A robot's screen housing sits on a horizontal steel tube, and its floor is only 1.5 mm sheet. We want that floor stiffened and the fixing made sound, for 1,000 robots a year.

Take the point above the middle of the tube as datum, on the floor's upper face. The tube runs crosswise, is 25 mm deep fore and aft, and has 2 mm walls and edges of R3. Two M5 × 10 screws come up from inside it, 70 mm either side of the datum. The housing is 207 mm wide inside. Leads come up at the datum through a rubber bush for a 16 mm hole. Two 7 mm key holes in the floor, 25.5 mm ahead of the datum and 18 mm either side, must stay open.

Someone may push the housing's top edge, 112 mm up, with 100 N. The housing is sheet steel, welded and then powder coated.

The push is the load to design for. It tips the housing about the end of the tube's flat, 9.5 mm from the screws: 100 × 112 / 9.5 = 1,180 N, or 590 N a screw. In 1.5 mm sheet an M5 thread would have less than two turns. A bar welded to the floor gives it 5 mm, one diameter. The 10 mm screw has 6.5 mm left after tube wall and floor, so it fills that thread.

The bar is 206 mm long, nearly the full inside width, so it stiffens the floor from one side wall to the other. It is 30 mm wide, a little more than the tube it stands over, and its front edge stays 7 mm clear of the key holes. A 16 mm hole in the middle takes the bush.

It is S235, the same kind of steel as its neighbours for welding, laser cut and then tapped in a jig, with the threads masked before coating.

CAD program (build123d, mm):

```python
"""Head doubler."""

from functools import cache
from build123d import *

BUSH_D = 16
HEAD_BOLT_X = 70
DOUBLER = (206, 30, 5)
SIDES = (1, -1)
CUT = Mode.SUBTRACT


def level(z):
    return Plane.XY.offset(z)


def pierce(plane, d, spots, reach=6):
    with BuildSketch(plane) as holes:
        with Locations(*spots):
            Circle(d / 2)
    extrude(holes.sketch, amount=reach, both=True, mode=CUT)


def slab(size, radius, z0, z1, mode=Mode.ADD):
    with BuildSketch(level(z0)) as outline:
        RectangleRounded(*size[:2], radius)
    extrude(outline.sketch, amount=z1 - z0, mode=mode)


HERE = [(0, 0)]
HEAD_BOLTS = [(s * HEAD_BOLT_X, 0) for s in SIDES]


@cache
def make_head_doubler():
    """Welded across the head's floor, over the crossbar"""
    with BuildPart() as doubler:
        slab(DOUBLER, 2, 0, DOUBLER[2])
        pierce(Plane.XY, 5, HEAD_BOLTS)
        pierce(Plane.XY, BUSH_D, HERE)
    return doubler.part


result = make_head_doubler()
```
